- Closes the spur-gear end of a cable cutter's gearbox, keeps its grease in and holds two fixed axles.
- Datum: joint face with the gear case, main gear axis at x = 0, heights measured forward.
- Axles: 5 mm hardened dowels at x = 0 and x = 30.45, held here so that they can't turn or slide.
- Gears to clear: 50.4 mm across at x = 0, up to 12.3 mm high; 37.5 mm across at x = 30.45, up to 4.6 mm; 10.5 mm across at x = 53.45, up to 9.5 mm. The hubs at x = 0 and 30.45 end 12.3 and 12.4 mm high and need an end stop. So does the large wheel, which sits on its hub by a slip ring in an 11.5 mm bore.
- Motor screws to clear: two heads 5.5 mm across at x = 53.45, 12.5 mm to either side of the x axis, up to 2.55 mm high.
- Fixing to the case: four M3 screws on a 29.5 mm radius at 45° to the x axis; a 3 mm dowel at x = -30.5 and the axle at x = 30.45, whose end enters the case, set the position together.
- Room: 17.15 mm ahead of the joint, up to two ribs in the housing, with nothing standing proud.
- 3,000 a year.

The gears ask for a shallow tub with two accurate holes, which suits die-cast A380 aluminium with the seats bored afterwards. The outline follows the large wheel and the motor pinion as two circles joined by tangents, 17 mm deep with walls of about 2.5 mm. Inside, 2° of draft still clears the large wheel.

Two bosses reach back to 12.5 mm above the joint. They stop the gear hubs with 0.1 to 0.2 mm to spare and lengthen the axle seats to 4.5 mm. These are bored 4.98 mm, a press fit for the dowels. That is short, so the axles must not be knocked before the case is closed.

Two of the screw columns stand inside the tub and two outside. All four heads are countersunk below the front face. A small lug holds the locating dowel in a 2.98 mm hole.

CAD program (CadQuery, mm):

```python
"""Gear cover."""

from math import acos, cos, degrees, radians, sin, tan
import cadquery as cq

FINE, MOTOR_TEETH, FIRST_TEETH = 0.5, 19, 73
MODULE = 0.7
SUN_TEETH = 17
SECOND_TEETH = 70
AXLE_X = MODULE * (SUN_TEETH + SECOND_TEETH) / 2
MOTOR_X = AXLE_X + FINE * (MOTOR_TEETH + FIRST_TEETH) / 2
PIN_SEAT = 4.98
CLUTCH_BORE = 11.5
COVER_Y, JOINT_Y, FLOOR_Y, CASE_END = 4, 21, 24.5, 68
FLANGE_R = 29
NOSE_R = 20
EAR_R = 4.2
BOLT_R = 29.5
CAST_DRAFT = 1
CAST_WALL = 2.5
AXLE_BOSS = 9
COVER_BOSS = 4.5
COVER_DOWEL_L = 8
LUG_SEAT = 2.98
LUG_AT = (-30.5, 0)
LUG_R = 3.5


def slope(angle):
    return tan(radians(angle))


def polar(r, angle, at=(0, 0)):
    return at[0] + r * cos(radians(angle)), at[1] + r * sin(radians(angle))


def pear(big, small, reach):
    """A face round two circles, the small one at x = reach."""
    way = degrees(acos((big - small) / reach))
    big_low, big_high = polar(big, -way), polar(big, way)
    small_low, small_high = polar(small, -way, (reach, 0)), polar(small, way, (reach, 0))
    return (
        cq.Sketch()
        .segment(big_low, small_low)
        .arc(small_low, (reach + small, 0.0), small_high)
        .segment(small_high, big_high)
        .arc(big_high, (-big, 0.0), big_low)
        .assemble()
    )


BOLTS = [polar(BOLT_R, 45 + 90 * k) for k in range(4)]
CASE_FLOOR = CASE_END - FLOOR_Y
COVER_H = JOINT_Y - COVER_Y
EAR_FOOT = EAR_R + CASE_FLOOR * slope(CAST_DRAFT)


def cover_casting():
    """A tub over the spur gears, with a boss for each axle."""
    bolt_x = BOLTS[0][0]
    rim = (
        pear(FLANGE_R - CAST_WALL, NOSE_R - CAST_WALL, MOTOR_X)
        .push(BOLTS[::3])
        .circle(EAR_R - 0.7, mode="s")
        .reset()
        .clean()
        .vertices(cq.selectors.BoxSelector((bolt_x - EAR_R, -FLANGE_R, -1), (bolt_x + EAR_R, FLANGE_R, 1)))
        .fillet(2)
        .reset()
    )
    room = cq.Workplane("XY").placeSketch(rim).extrude(COVER_H - CAST_WALL, taper=2 * CAST_DRAFT)
    for x, r in ((0, CLUTCH_BORE / 2 + 1), (AXLE_X, AXLE_BOSS / 2 + 0.5)):  # the first also keeps the large wheel on its slip ring
        boss = cq.Solid.makeCone(r, r + 0.5, COVER_BOSS - CAST_WALL, cq.Vector(x, 0, COVER_H - COVER_BOSS))
        room = room.cut(cq.Workplane(obj=boss))
    room = room.faces(">Z").edges().fillet(0.8)

    outline = (
        pear(FLANGE_R, NOSE_R, MOTOR_X)
        .push(BOLTS[1:3])
        .circle(EAR_FOOT)
        .reset()
        .push([LUG_AT])
        .circle(LUG_R)
        .reset()
        .clean()
    )
    return cq.Workplane("XY").placeSketch(outline).extrude(COVER_H, taper=1.5 * CAST_DRAFT).cut(room)


dowel_hole = cq.Workplane("XY").center(*LUG_AT).circle(LUG_SEAT / 2).extrude(COVER_DOWEL_L - 2)

result = (
    cover_casting()
    .faces(">Z")
    .workplane(origin=(0, 0, 0))
    .pushPoints([(0, 0), (AXLE_X, 0)])
    .hole(PIN_SEAT)
    # for ISO 10642 heads, 0.1 under the face
    .pushPoints(BOLTS)
    .cskHole(3.4, 2 * (1.12 * 3 + 0.1), 90)
    .cut(dowel_hole)
)
```
